This part cools a servo drive without a fan and is also the frame on which the drive is built. Datum: lower front corner of the flat component face; y back, z up.

- Plates close front and back, 168 mm apart. The front one is 230 high; the back one is 256, and stands out 13 at top and bottom. Each has three M3 screws, 3 mm behind the component face, at z = 31, 115, 199.
- A 1 mm sheet cover laps 2.6 mm over the top and bottom ends, flush outside.
- M3 threads in the face at (y, z): (30.1, 66), (114.8, 66), (30.1, 204), (114.8, 204), (14.7, 23.5), (14.7, 126), (91.7, 12), (60.9, 116.8), (60.9, 155.2), (68.6, 49.5), (145.6, 165), (138.75, 90.15), (160.15, 129.85).
- Heat: 15 W steady, in 40 °C air; face below 75 °C.
- At most 25 mm thick; the drive hangs upright.
- 3,000 a year.

Warm air rises, so the fins run upright, and a constant upright section is an extrusion: 6063-T6, cut to 230 mm.

Twenty fins, 15 mm high, give 20 x 2 x 0.015 x 0.23 = 0.138 m², and the floors between them 0.026 m². But the gaps are 230 mm tall and only 5.7 mm wide on average, which chokes the air: at a rise of 35 K, Elenbaas's formula for upright channels gives about 1.8 W/m²K. At 75 °C they so shed 1.8 x 0.164 x 35 = 10 W, and bare aluminium radiates 1 to 4 W more. That is short of 15 W: the face of a bare heat sink may reach about 80 °C. The bar is therefore anodised, before it is cut and tapped, so that the threads stay bare and carry the earth. The finned side, 0.168 x 0.23 m, then radiates about 9 W, which makes 19 W in all. The fins taper from 2.4 to 1.6 mm.

Most of the threads lie on a 7.7 mm grid across the face, so that is the fins' pitch, with the gaps on the grid. The last two are 0.85 mm off and still fall in gaps. All thirteen can then be drilled right through the base, and no screw meets a fin.

The base is 6 mm thick, which leaves 1.5 mm on either side of the M3 holes in its front and back edges. These are 8 mm deep. A 3 mm rib closes the fins at each edge.

A rebate, 3 wide and 1.3 deep, in the top and bottom ends takes the cover's edge.

CAD program (CadQuery, mm):

```python
"""Heat sink, cut and tapped from anodised bar. x runs from the fins' tips to the component face, so the brief's datum is at (21, 0, 0).
The screws' places below count y from the front plate's outer face, 2 mm before the datum."""

import cadquery as cq

DEPTH = 172
HEIGHT = 230
PLATE_T = 2
CASE_T = 1
FIN_H, FIN_ROOT, FIN_TIP, FIN_PITCH, FINS, END_RIB, BASE_T = 15, 2.4, 1.6, 7.7, 20, 3, 6
SINK_X, SINK_LEN = FIN_H + BASE_T, DEPTH - 2 * PLATE_T
EDGE_SCREW_X = FIN_H + BASE_T / 2
EDGE_SCREW_ZS = (31, 115, 199)
EDGE_TAP_DEPTH = 8
LEDGE_W, LEDGE_DEPTH = 3, CASE_T + 0.3  # a rebate in each end of the heat sink carries the cover's free edge
GAP = {k: round(DEPTH / 2 + FIN_PITCH * k, 1) for k in range(-10, 11)}  # screws go into the heat sink between two fins
PILLARS = [(GAP[k], v) for v in (66, 204) for k in (-7, 4)]
POWER_SCREWS = [(GAP[-9], 23.5), (GAP[-9], 126), (GAP[1], 12)]  # they hold a circuit board and are earthed; the last stands clear of the live capacitor cans on that board
MODULE_AT = (GAP[-3], 136)
MODULE_SPAN = 38.4
BRIDGE_AT = (GAP[-2], 49.5)
RESISTOR_AT = ((GAP[7] + GAP[10]) / 2, 110)
RESISTOR_FEET = [(s * 10.7, s * 19.85) for s in (-1, 1)]
SENSOR_AT = (GAP[8], 165)
MODULE_SCREWS = [(MODULE_AT[0], MODULE_AT[1] + s * MODULE_SPAN / 2) for s in (-1, 1)]
RESISTOR_SCREWS = [(RESISTOR_AT[0] + u, RESISTOR_AT[1] + v) for u, v in RESISTOR_FEET]
SINK_TAPS = PILLARS + POWER_SCREWS + MODULE_SCREWS + [BRIDGE_AT, SENSOR_AT] + RESISTOR_SCREWS


def sink_outline():
    """The extruded section: y from the front panel's back."""
    points = [(SINK_X, 0), (SINK_X, SINK_LEN), (0, SINK_LEN), (0, SINK_LEN - END_RIB), (FIN_H, SINK_LEN - END_RIB)]
    for k in range(FINS):
        y = SINK_LEN / 2 + FIN_PITCH * ((FINS - 1) / 2 - k)
        points += [(FIN_H, y + FIN_ROOT / 2), (0, y + FIN_TIP / 2), (0, y - FIN_TIP / 2), (FIN_H, y - FIN_ROOT / 2)]
    points += [(FIN_H, END_RIB), (0, END_RIB), (0, 0)]
    return points


def on_end_rib(edge):
    y = edge.Center().y
    return y < END_RIB + 0.01 or y > SINK_LEN - END_RIB - 0.01


sink = cq.Workplane("XY").polyline(sink_outline()).close().extrude(HEIGHT)

# end ribs' tips, fins' tips, then the roots
sink = sink.edges("|Z").filter(lambda e: abs(e.Center().x) < 1e-4 and on_end_rib(e)).fillet(0.5)
sink = sink.edges("|Z").filter(lambda e: abs(e.Center().x) < 1e-4 and not on_end_rib(e)).fillet(0.7)
sink = sink.edges("|Z").filter(lambda e: abs(e.Center().x - FIN_H) < 1e-4).fillet(1.2)

sink = sink.cut(
    cq.Workplane("YZ", origin=(SINK_X, 0, 0))
    .pushPoints([(y - PLATE_T, z) for y, z in SINK_TAPS])
    .circle(1.5)
    .extrude(-BASE_T - 1)
)

for z in (0, HEIGHT - LEDGE_DEPTH):
    sink = sink.cut(
        cq.Workplane("XY", origin=(SINK_X - LEDGE_W, 0, z)).box(LEDGE_W, SINK_LEN, LEDGE_DEPTH, centered=False)
    )

for y, way in ((0, -1), (SINK_LEN, 1)):
    sink = sink.cut(
        cq.Workplane("XZ", origin=(0, y, 0))
        .pushPoints([(EDGE_SCREW_X, z) for z in EDGE_SCREW_ZS])
        .circle(1.5)
        .extrude(way * EDGE_TAP_DEPTH)
    )

result = sink
```
